A glass code disc has to ride on an encoder's spindle. Heights are measured from the face of the housing's deck.

- Spindle: 8 h6, ending at +4.0. An M3 × 8 screw goes into its end.
- The same screw must clamp the spindle's upper bearing through a shim ring, 8 × 10 mm, whose top is at +0.2. The bearing's outer ring stands still.
- Disc: 43 mm across, 12 mm bore, 1 mm thick, its underside at +3.2 within 0.02 mm. It is centred under a microscope while the spindle turns, then fixed.
- A detector board, 1 mm thick, lies on the deck and comes within 14.5 mm of the axis; its chip begins at 17 mm.
- A circuit board hangs at +12.
- 3,000 rpm, up to 90 °C; 20,000 a year.

Everything here depends on the disc's seat lying parallel to the nose's end face, which the screw clamps on the shim; the bore has about 0.02 mm of play on the spindle and can't hold the disc square. I turn the hub from 6061 bar and cut bore, nose, rim and seat in one chucking; only the screw's seat is faced afterwards.

The nose is 10.4 mm across, so it presses on the shim and inner ring but not on the outer ring. The bore is 8.02 mm and its floor lies 0.5 mm beyond the spindle's end. The screw's force therefore goes down through the nose into the bearing. The floor under the screw head is 1.7 mm thick.

The rim is 22 mm across and 2 mm thick, a 5 mm wide seat to which the glass is bonded. It stays 3.5 mm clear of the detector board. A spigot of 11.8 mm enters the disc's 12 mm bore, which leaves 0.1 mm all round to shift the disc true before the glue cures.

The screw's head ends at +9.2, well below the circuit board.

CAD program (FreeCAD, mm):

```python
"""Disc hub. Carries the code disc, and its screw clamps the inner rings of the bearing pair on their spacer.

z is measured from the motor's mounting face; the face of the housing's deck lies at z = 139.
"""

import FreeCAD as App
import Part
from FreeCAD import Vector

CLEAR = {2: 2.2, 2.5: 2.7, 3: 3.4, 4: 4.5, 5: 5.5, 6: 6.6}  # clearance holes
ENCODER_BEARING = (8, 16, 5)
ENCODER_BEARING_Z = 125
SPACER_Z = ENCODER_BEARING_Z + ENCODER_BEARING[2]
SPACER_L = 4
DECK_Z = SPACER_Z + SPACER_L + ENCODER_BEARING[2]
ENCODER_SHAFT_END, ENCODER_SHOULDER_D = 143, 10
GAP_SHIM_T, OPTICAL_GAP = 0.2, 0.2  # the shim is chosen to set the disc so far over the detector
HUB_Z, HUB_D, HUB_END = DECK_Z + GAP_SHIM_T, 22, 145.2
DISC_BORE = 12
DETECTOR_T = 1
ARRAY_SIZE = (4.9, 3.9, 2)
DISC_Z = DECK_Z + DETECTOR_T + ARRAY_SIZE[2] + OPTICAL_GAP


def section(points):
    """Half a section through the axis, from (radius, station) corners."""
    corners = [Vector(r, 0, z) for r, z in points]
    return Part.Face(Part.makePolygon(corners + corners[:1]))


def steps(*lengths):
    """The outline of a shaft from (diameter, from, to, chamfer at from, chamfer at to)."""
    points = []
    for d, z0, z1, first, last in lengths:
        points += [(d / 2 - first, z0), (d / 2, z0 + first)] if first else [(d / 2, z0)]
        points += [(d / 2, z1 - last), (d / 2 - last, z1)] if last else [(d / 2, z1)]
    return points


HUB_BORE_R, HUB_FLOOR_Z = ENCODER_BEARING[0] / 2 + 0.01, ENCODER_SHAFT_END + 0.5
DISC_SPIGOT_D = DISC_BORE - 0.2  # room to centre the disc's track on the running spindle, under a microscope, before its glue is cured
HUB_OUTLINE = steps((ENCODER_SHOULDER_D + 0.4, HUB_Z, DISC_Z - 2, 0, 0), (HUB_D, DISC_Z - 2, DISC_Z, 0.3, 0), (DISC_SPIGOT_D, DISC_Z, HUB_END, 0, 0.3))
HUB_BORE = [(HUB_BORE_R + 0.3, HUB_Z), (HUB_BORE_R, HUB_Z + 0.3), (HUB_BORE_R, HUB_FLOOR_Z), (CLEAR[3] / 2, HUB_FLOOR_Z)]

hub = section([*HUB_OUTLINE, (CLEAR[3] / 2, HUB_END), *HUB_BORE[::-1]]).revolve(Vector(0, 0, 0), Vector(0, 0, 1), 360)

result = hub
Part.show(result)
```
